Our robot arm stands on a small table inside the vehicle's cabinet. You have the table's legs.

Take the arm's vertical axis as datum. There are four legs, centred 130 mm to each side of it in both directions. They join two mild steel plates that lie 229.5 mm apart, face to face. The upper plate ends 160 mm from the axis, so a leg can be at most 60 mm wide.

The arm and its load weigh about 35 kg. When it accelerates hard, it turns the table about the vertical axis, or tilts it, with up to 433 N m. The gripper works up to 1.4 m from the axis, and the legs should add no more than 0.5 mm of movement there. The cabinet is closed but can be damp. We build 100 vehicles a year, so 400 legs.

Stiffness decides here, not strength. I take S235 square tube, 40 x 40 x 3 mm, sawn square to 229.5 mm, welded to both plates and powder coated with them. A square section is equally stiff both ways, and sawing is the only work on it. At 40 mm the tube also leaves 10 mm of the upper plate outside it for the weld.

Twisting is the harder case. The legs stand 184 mm from the axis, so each takes 433 / (4 x 0.184) = 590 N sideways. Held at both ends, it bends with 590 x 229.5 / 2 = 68 N m, or 19 MPa at its corners. It gives 0.03 mm by bending and 0.01 mm by shear, which at 1.4 m becomes 0.3 mm.

Tilting is worst over a corner of the table, where two legs 0.368 m apart take it all. It puts 433 / 0.368 = 1180 N along a leg. On 426 mm² of steel that is 2.8 MPa.

The part in FreeCAD (millimetres):

```python
"""Pedestal post."""

import FreeCAD as App
import Part
from FreeCAD import Vector

UPPER_Z = 506
CABINET_Z = 800
SKIN = 1.5
TUBE = 40
TUBE_WALL = 3
TUBE_R = 5
PEDESTAL_T = 8
HEAD_T = 10
ARM_PLATE_T = 20
HOOD_GAP = 25
MOUNT_Z = CABINET_Z - SKIN - HOOD_GAP


def rounded_bar(size, radius, length):
    bar = Part.makeBox(size, length, size, Vector(-size / 2, -length / 2, -size / 2))
    long_edges = [e for e in bar.Edges if e.BoundBox.YLength > length / 2]
    return bar.makeFillet(radius, long_edges)


def square_tube(length):
    """Drawn lying along Y, about its own middle; in the table Y stands upright."""
    outer = rounded_bar(TUBE, TUBE_R, length)
    inner = rounded_bar(TUBE - 2 * TUBE_WALL, TUBE_R - TUBE_WALL, length)
    return outer.cut(inner)


HEAD_Z = MOUNT_Z - ARM_PLATE_T - HEAD_T
PEDESTAL_POST_L = HEAD_Z - UPPER_Z - PEDESTAL_T


def make_pedestal_post():
    return square_tube(PEDESTAL_POST_L)


result = make_pedestal_post()
Part.show(result)
```
